- Holds a removable rod antenna on the corner of a vehicle's deck.
- From above: the antenna's M24 × 1.5 stud, 26 mm long, under a foot 58 mm across. The rod rises 792 mm above its seat, and a branch may pull 100 N at its tip.
- From below: a coaxial feed on the same axis, M24 × 1.5, 9 mm long. It stays in when the rod is unscrewed and needs 1 mm to the stud.
- Deck: 8 mm aluminium with four M6 threads on a 78 mm circle and a 34 mm hole for the feed. A rubber gasket, squeezed to 1 mm, lies between.
- The deck ends 57 mm from the axis.
- Screws must be reachable with the antenna fitted.
- Weather and hose water. 200 a year, two per vehicle.

Stud and feed share one axis and one thread, so a single M24 × 1.5 bore right through serves both. Its length follows: 26 mm of stud, 9 mm of feed and 1 mm between them make the socket 36 mm high.

The body is a 100 mm disc turned from 6061-T6 bar. It leaves 7 mm to the deck's edge and covers the ring of screws and the gasket.

The M6 heads sit in 11 mm counterbores, 14 mm deep. These start 33.5 mm from the axis, outside the antenna's 29 mm foot, so a key reaches them with the rod in place. The remaining 22 mm under each head suits a 30 mm screw: 1 mm of gasket, then 7 mm of thread in the deck.

The branch's pull gives 100 × 828 = 83 N m at the deck. Tipping about the disc's edge, that loads the farthest screw with about 0.6 kN, which is light for M6.

The part in build123d (millimetres):

```python
"""Antenna socket."""

import math
from build123d import *

SOCKET_D = 100
SOCKET_H = 36
SOCKET_PCD = 78
CLEAR = {3: 3.4, 4: 4.5, 5: 5.5, 6: 6.6, 8: 9, 10: 11, 12: 13.5}  # ISO 273 clearance holes


def sketch(corners, plane=Plane.XY):
    """A polygon. A corner's third number is its radius or, if negative, its chamfer."""
    area = sum(a[0] * b[1] - a[1] * b[0] for a, b in zip(corners, [*corners[1:], corners[0]]))
    with BuildSketch(plane) as face:
        Polygon(*[c[:2] for c in (corners if area > 0 else corners[::-1])], align=None)
        for size in sorted({c[2] for c in corners if len(c) > 2 and c[2]}):
            picked = [face.vertices().sort_by_distance((*c[:2], 0))[0] for c in corners if c[2:] == (size,)]
            fillet(picked, size) if size > 0 else chamfer(picked, -size)
    return face.sketch


def polar(r, angle):
    return r * math.cos(math.radians(angle)), r * math.sin(math.radians(angle))


def circle_of(pcd, count, start=0):
    return [polar(pcd / 2, start + 360 * k / count) for k in range(count)]


SOCKET_THREAD, SOCKET_SEAT, SOCKET_CBORE = 24, 22, 11  # M24 x 1.5 for the antenna's stud; height and size of the screws' seats
SOCKET_SECTION = [(SOCKET_THREAD / 2, 0), (SOCKET_D / 2, 0, -0.5), (SOCKET_D / 2, SOCKET_H, -2), (SOCKET_THREAD / 2, SOCKET_H)]

with BuildPart() as socket:
    revolve(sketch(SOCKET_SECTION, Plane.XZ), Axis.Z)
    with Locations(*[(x, y, SOCKET_H) for x, y in circle_of(SOCKET_PCD, 4)]):
        CounterBoreHole(CLEAR[6] / 2, SOCKET_CBORE / 2, SOCKET_H - SOCKET_SEAT)

result = socket.part
```
